Air enters a firefighting robot's fan at 27.8 m³/s, and this part leads it into the duct and carries the guard. The duct is welded aluminium, 1,020 mm in bore with a 4.8 mm wall; take its axis and end face as datum. The guard's flat hoop is 1,080 mm inside and 1,226 mm outside, with eight M6 screws on a 1,208 mm circle. Its wires must stand at least 130 mm ahead of the duct's end, clear of the rotor's cap. When the fan is stowed, the robot's deck is 765 mm below the axis. The part works in spray and soot; 12 are built a year.

A round shell over a metre wide, twelve times a year, suits spinning: it needs only a former. Aluminium 5052 spins well, resists water and can be welded to the duct. I use 3.04 mm sheet.

At the duct a flange turns in to the 1,020 mm bore and lies on the duct's end. From there the wall widens slightly, from 530 to 546 mm radius, and flares outward over a 53 mm radius on the air side, to ease the air in. The flange leaves a 20 mm ledge at the throat, the price of a simple joint. The flare ends in a flat ring, 148 mm ahead of the duct's end. Its flat part runs from about 593 to 615 mm radius, which seats the hoop with the screws in its middle. An 18 mm lip stiffens the rim and shields the hoop's edge. At 1,250 mm across, the rim clears the deck by 140 mm.

The part in FreeCAD (millimetres):

```python
"""Bell. z = 0 is the flange's face toward the air, 3.04 ahead of the duct's end; z points upstream, away from the duct."""

import math
import FreeCAD as App
import Part
from FreeCAD import Vector

SKIN = 3.04
CLEAR = {3: 3.2, 6: 6.6, 8: 9, 10: 11, 12: 13.5, 16: 17.5, 20: 22}  # ISO 273
DUCT_R = 510
RIM_R, BELL_L, BELL_LIP = 625, 145, 18
BELL_PROFILE = [(DUCT_R, 0), (DUCT_R + 20, 0), (DUCT_R + 36, BELL_L), (RIM_R - SKIN, BELL_L), (RIM_R - SKIN, BELL_L + BELL_LIP)]
BELL_RADII = (10, 50, 7)
HOOP_PCR = 604
HOOP_SCREWS = 8


def rounded(points, radii):
    """Closed wire through the points, each corner rounded to its radius; 0 leaves it sharp."""
    corners = []
    for k, (p, radius) in enumerate(zip(points, radii)):
        if radius == 0:
            corners.append((p, None, p))
            continue
        a = (points[k - 1] - p).normalize()
        b = (points[(k + 1) % len(points)] - p).normalize()
        half = a.getAngle(b) / 2
        reach = radius / math.tan(half)
        middle = p + (a + b).normalize() * (radius / math.sin(half) - radius)
        corners.append((p + a * reach, middle, p + b * reach))
    edges = []
    for k, (start, middle, end) in enumerate(corners):
        edges.append(Part.LineSegment(corners[k - 1][2], start).toShape())
        if middle is not None:
            edges.append(Part.Arc(start, middle, end).toShape())
    return Part.Wire(edges)


def strip(points, thickness, radii):
    """Section of a bent or spun sheet: one face runs through the points, the metal lies to their left. Radii are those inside the bends."""
    near = [Vector(x, 0, z) for x, z in points]
    ways = [(b - a).normalize() for a, b in zip(near, near[1:])]
    lefts = [Vector(-w.z, 0, w.x) for w in ways]
    far = [p + (a + b) * (thickness / (1 + a.dot(b))) for p, a, b in zip(near, [lefts[0], *lefts], [*lefts, lefts[-1]])]
    near_radii = [0] * len(near)
    far_radii = [0] * len(far)
    for k, radius in zip(range(1, len(near) - 1), radii):
        inner, outer = (far_radii, near_radii) if lefts[k - 1].dot(ways[k]) > 0 else (near_radii, far_radii)
        inner[k] = radius
        outer[k] = radius + thickness
    return Part.Face(rounded(near + far[::-1], near_radii + far_radii[::-1]))


def circle(radius, count, start=0.0):
    """The places of a bolt circle."""
    return [polar(radius, start + 360 * k / count) for k in range(count)]


def polar(radius, angle):
    return radius * math.cos(math.radians(angle)), radius * math.sin(math.radians(angle))


def spun(profile, thickness, radii):
    """A shell whose inside follows the mandrel's profile."""
    return strip(profile[::-1], thickness, radii[::-1]).revolve(Vector(0, 0, 0), Vector(0, 0, 1), 360)


def make_bell():
    bell = spun(BELL_PROFILE, SKIN, BELL_RADII)
    holes = [Part.makeCylinder(CLEAR[6] / 2, SKIN, Vector(u, v, BELL_L - SKIN)) for u, v in circle(HOOP_PCR, HOOP_SCREWS, 22.5)]
    return bell.cut(holes)


result = make_bell()
Part.show(result)
```
